This part joins a gear reducer to a robot's side plate and keeps the two in line. The plate's inner face lies 62 mm from the reducer's output face. The reducer has a 40 mm centring spigot, 3 mm high, and four M5 threads on a 52 mm circle; the plate has a 40 mm bore and four matching screw holes. Between them turns a shaft coupling of 32 mm diameter. Its M5 set screw, 20 mm from the reducer's face, must be fitted and tightened with everything in place. The reducer reacts with 23 N m in steady running and 64 N m at peak. The place is sheltered, inside the body. Make 400 a year.

The job is a stiff, square distance piece, so I turn a thick tube from 6061 bar. It is 62 mm long between its faces and 68 mm across. One end has a 40 mm recess, 4 mm deep, for the reducer's spigot; the other has its own 4 mm spigot for the plate. The 35 mm bore clears the coupling by 1.5 mm all round.

Four 5.5 mm holes run the whole length, so the same long screws clamp plate, tube and reducer together. That saves flanges and a second set of screws. The holes keep more than 5 mm of wall on both sides, and 3.25 mm beside the recess. At peak torque the joint must carry 64 / 0.026 = 2,460 N by friction. Four M5 screws at 4.5 kN give 0.15 × 18,000 = 2,700 N.

Two opposite 14 mm holes, between the screw holes and 20 mm from the reducer's face, let the set screw and its key through to the coupling.

The part in OpenSCAD (millimetres):

```openscad
// Bell. z is the distance from the robot's middle: the reducer's output face is at 94, the plate's inner face at 156.

$fn = 192;

eps = 0.1;
CLEAR_5 = 5.5;  // ISO 273 medium
LEAD_IN = 0.5;
SLIP = 0.03;
CHEEK_Y = 156;
PILOT_D = 40;
REDUCER_Y = 94;
REDUCER_BOLTS_D = 52;
DRIVE_KEY_Y = 114;

BELL_D = 68;
BORE_D = 35;


module body() {
    pilot_r = PILOT_D / 2;
    spigot_r = (PILOT_D - SLIP) / 2;
    r = BELL_D / 2;
    top = CHEEK_Y + 4;

    rotate_extrude()
        polygon([
            [pilot_r, REDUCER_Y + LEAD_IN],
            [pilot_r + LEAD_IN, REDUCER_Y],
            [r - LEAD_IN, REDUCER_Y],
            [r, REDUCER_Y + LEAD_IN],
            [r, CHEEK_Y - LEAD_IN],
            [r - LEAD_IN, CHEEK_Y],
            [spigot_r, CHEEK_Y],
            [spigot_r, top - LEAD_IN],
            [spigot_r - LEAD_IN, top],
            [BORE_D / 2, top],
            [BORE_D / 2, REDUCER_Y + 4],
            [pilot_r, REDUCER_Y + 4]
        ]);
}


difference() {
    body();

    for (angle = [0 : 90 : 270])
        rotate([0, 0, angle])
            translate([REDUCER_BOLTS_D / 2, 0, REDUCER_Y - eps])
                cylinder(d = CLEAR_5, h = CHEEK_Y - REDUCER_Y + 2 * eps);

    // the key reaches the coupling through these
    translate([0, 0, DRIVE_KEY_Y])
        rotate([0, 90, 45])
            cylinder(d = 14, h = 70, center = true);
}
```
